- Guides a lifting carriage inside a column; two sit on each carriage, 170 mm apart.
- Datum: axis of the 20 mm lift screw, which passes through without touching.
- Carriage web: a flat face 15 mm in front of the axis, with M6 threads 22 mm to each side, 10 mm deep.
- Column inside: back wall 27 mm behind the axis, side walls 49 mm each way, inside corners of radius 4.
- Side load: about 600 N toward either side wall, from the overhanging head.
- At the end of travel the block lands on a 32 mm collar round the screw, chamfered by 0.5 mm, with up to 7 kN.
- Slow movement by hand, a few times a shift, with little grease on the walls.
- 2,400 a year.

Acetal (POM-C) slides on stainless sheet with little grease and doesn't score it. The block is milled from plate, 97.2 mm wide, which leaves 0.4 mm to each side wall and to the back. Its outer corners have a radius of 6, so they clear the column's 4 mm bends.

Cast nylon slides as well, but it takes up moisture. In damp air it grows by about 1%, or 1 mm over this width, and the column leaves only 0.8 mm in all, so a nylon block can jam. Acetal grows by about 0.2 mm, which still leaves 0.6 mm.

The side face carries 600 N on about 36 x 30 mm, or 0.6 N/mm². On the collar, 7 kN over the ring between the 23 mm bore and the collar's chamfer is about 21 N/mm², which acetal stands for a moment. The 23 mm bore keeps 1.5 mm off the screw all round.

Acetal creeps under a screw head. Each M6 screw therefore clamps through a steel sleeve, 21 mm long, pressed into a 10 mm hole. Counterbores of 11 mm sink the heads below the sliding face.

The model, in FreeCAD:

```python
"""Slide block, of acetal (POM-C): nylon would swell in damp air and jam in the column."""

import FreeCAD as App
import Part
from FreeCAD import Vector

SIDES = (-1, 1)
CHAIN_PITCH = 9.525
BASE_L = 750
SIDE_W = 80
SIDE_X = (BASE_L - SIDE_W) / 2
COLUMN_X = SIDE_X
COLUMN_W = 52
COLUMN_D = 104
COLUMN_T = 3
COLUMN_IN = COLUMN_X - COLUMN_W / 2
COLUMN_OUT = COLUMN_X + COLUMN_W / 2
LIFT_SPAN = 69.5  # between the screws, in chain pitches
SCREW_X = LIFT_SPAN * CHAIN_PITCH / 2
WEB_T = 10
WEB_X = COLUMN_IN - 3
SLIDE_H, SLIDE_R, SLIDE_PLAY, SLIDE_BORE, SLIDE_SLEEVE = 30, 6, 0.4, 23, 10
WEB_SCREWS, WEB_GRIP, WEB_COUNTERBORE = 44, 21, 11
LEFT = Vector(-1, 0, 0)


def drill(way, places, d, depth):
    """Holes into a face that looks that way."""
    return [Part.makeCylinder(d / 2, depth, Vector(*p), way * -1) for p in places]


def web_screw_holes(d):
    """Two counterbored M6 holes toward the carriage web, in a piece round the lift screw."""
    back = WEB_X + WEB_T - SCREW_X
    holes = drill(LEFT, [(back, s * WEB_SCREWS / 2, 0) for s in SIDES], d, WEB_GRIP)
    holes += drill(LEFT, [(back + WEB_GRIP, s * WEB_SCREWS / 2, 0) for s in SIDES], WEB_COUNTERBORE, COLUMN_W)
    return holes


back, outer, d = WEB_X + WEB_T - SCREW_X, COLUMN_OUT - COLUMN_T - SLIDE_PLAY - SCREW_X, COLUMN_D / 2 - COLUMN_T - SLIDE_PLAY
block = Part.makeBox(outer - back, 2 * d, SLIDE_H, Vector(back, -d, -SLIDE_H / 2))
corners = [e for e in block.Edges if e.CenterOfMass.x > outer - 0.01 and abs(e.CenterOfMass.y) > d - 0.01]
block = block.makeFillet(SLIDE_R, corners)
block = block.cut(Part.makeCylinder(SLIDE_BORE / 2, SLIDE_H + 2, Vector(0, 0, -SLIDE_H / 2 - 1)))
for hole in web_screw_holes(SLIDE_SLEEVE):
    block = block.cut(hole)

result = block.removeSplitter()
Part.show(result)
```
